In a panelboard's side gutters, the circuit wires run up and down in bundles. An electrician ties each bundle to a rail on the side wall, which keeps it off the live and earthed parts further in.

- Bundle: up to 32 mm across, with its axis 20.5 mm from the side wall's inner face. Its back lies 18.5 mm in front of the box's back wall.
- One tie every 100 mm, from 150 to 850 mm above the box's underside. Ties are up to 7.6 mm wide and 2 mm thick, and are threaded by hand from the front.
- A tie must also pass between bundle and wall.
- An earth terminal on the back wall limits the reach from the side wall to 40 mm.
- Weight of a bundle: 50 N at most.
- Wires must meet no sharp corner.
- One part must fit both side walls; 800 a year.

What matters here is where the bundle lies and that a tie can get round it. An angle of 1.5 mm DC01, laser cut and folded once, does both. It is spot welded to the wall and coated with the box.

The face is 34 mm wide, inside the 40 mm limit, and leaves 17 mm behind it for threading a tie. The 16 mm leg lies flat on the wall. A 32 mm bundle stays 3 mm clear of it, enough for a 2 mm tie.

Each tie has two slots of 10 x 3 mm, 14 mm apart and centred under the bundle's axis. Being closer together than the bundle is wide, they make the tie pull it onto the face. Eight pairs share 50 N, about 6 N each, so thin sheet is ample.

The free corners are rounded to 3 mm for the wires' sake. Turned round, it fits the other wall.

CAD program (FreeCAD, mm):

```python
"""Tie rail. An angle on the side wall, which holds a gutter's wires away from the live and earthed parts further in.

Drawn as on the right wall: y runs up, z toward the user. The origin is where its face meets the wall, at the middle of
its length, 500 above the box's underside.
"""

import math

import FreeCAD as App
import Part
from FreeCAD import Vector

SHEET = 1.5
HAND_R = 3  # corners of sheet that hands or cables meet
WIDTH = 450
SIDE_X = WIDTH / 2 - SHEET
TIE_SLOT = (10, 3)
LOAD_TIE_SPAN = 14
LOAD_TIE_X, LOAD_TIE_PITCH, LOAD_TIES = 203, 100, 8  # a tie passes between the wall and a bundle of 32
TIE_RAIL_LENGTH = 730
TIE_RAIL_WIDTH = 34
TIE_RAIL_FOOT = 16
SIDES = (-1, 1)


def outline(*edges):
    """The face within these edges, which follow one another."""
    return Part.Face(Part.Wire([edge.toShape() for edge in edges]))


def tie_slots(span):
    """The two slots that a cable tie is threaded through."""
    length, width = TIE_SLOT
    r = width / 2
    h = length / 2 - r
    slots = []
    for side in SIDES:
        x = side * span / 2
        a, b = Vector(x - r, -h, 0), Vector(x + r, -h, 0)
        c, d = Vector(x + r, h, 0), Vector(x - r, h, 0)
        slots.append(outline(
            Part.Arc(a, Vector(x, -h - r, 0), b),
            Part.LineSegment(b, c),
            Part.Arc(c, Vector(x, h + r, 0), d),
            Part.LineSegment(d, a),
        ))
    return Part.makeCompound(slots)


inner_r = SHEET
outer_r = inner_r + SHEET
y = -TIE_RAIL_LENGTH / 2
bend = Vector(-outer_r, y, inner_r)
middle = Vector(math.sqrt(0.5), 0, -math.sqrt(0.5))

p1 = Vector(-TIE_RAIL_WIDTH, y, -SHEET)
p2 = Vector(-outer_r, y, -SHEET)
p3 = Vector(0, y, inner_r)
p4 = Vector(0, y, TIE_RAIL_FOOT)
p5 = Vector(-SHEET, y, TIE_RAIL_FOOT)
p6 = Vector(-SHEET, y, inner_r)
p7 = Vector(-outer_r, y, 0)
p8 = Vector(-TIE_RAIL_WIDTH, y, 0)
angle = outline(
    Part.LineSegment(p1, p2),
    Part.Arc(p2, bend + middle * outer_r, p3),
    Part.LineSegment(p3, p4),
    Part.LineSegment(p4, p5),
    Part.LineSegment(p5, p6),
    Part.Arc(p6, bend + middle * inner_r, p7),
    Part.LineSegment(p7, p8),
    Part.LineSegment(p8, p1),
)
rail = angle.extrude(Vector(0, TIE_RAIL_LENGTH, 0))

corners = [
    e for e in rail.Edges
    if e.Length < 2 * SHEET
    and abs(abs(e.CenterOfMass.y) - TIE_RAIL_LENGTH / 2) < 0.01
    and (abs(e.CenterOfMass.x + TIE_RAIL_WIDTH) < 0.01 or abs(e.CenterOfMass.z - TIE_RAIL_FOOT) < 0.01)
]
rail = rail.makeFillet(HAND_R, corners)

slots = tie_slots(LOAD_TIE_SPAN).extrude(Vector(0, 0, -SHEET))
cutters = []
for i in range(LOAD_TIES):
    place = Vector(LOAD_TIE_X - SIDE_X, (i - (LOAD_TIES - 1) / 2) * LOAD_TIE_PITCH, 0)
    cutters += slots.translated(place).Solids
rail = rail.cut(cutters)

result = rail
Part.show(result)
```
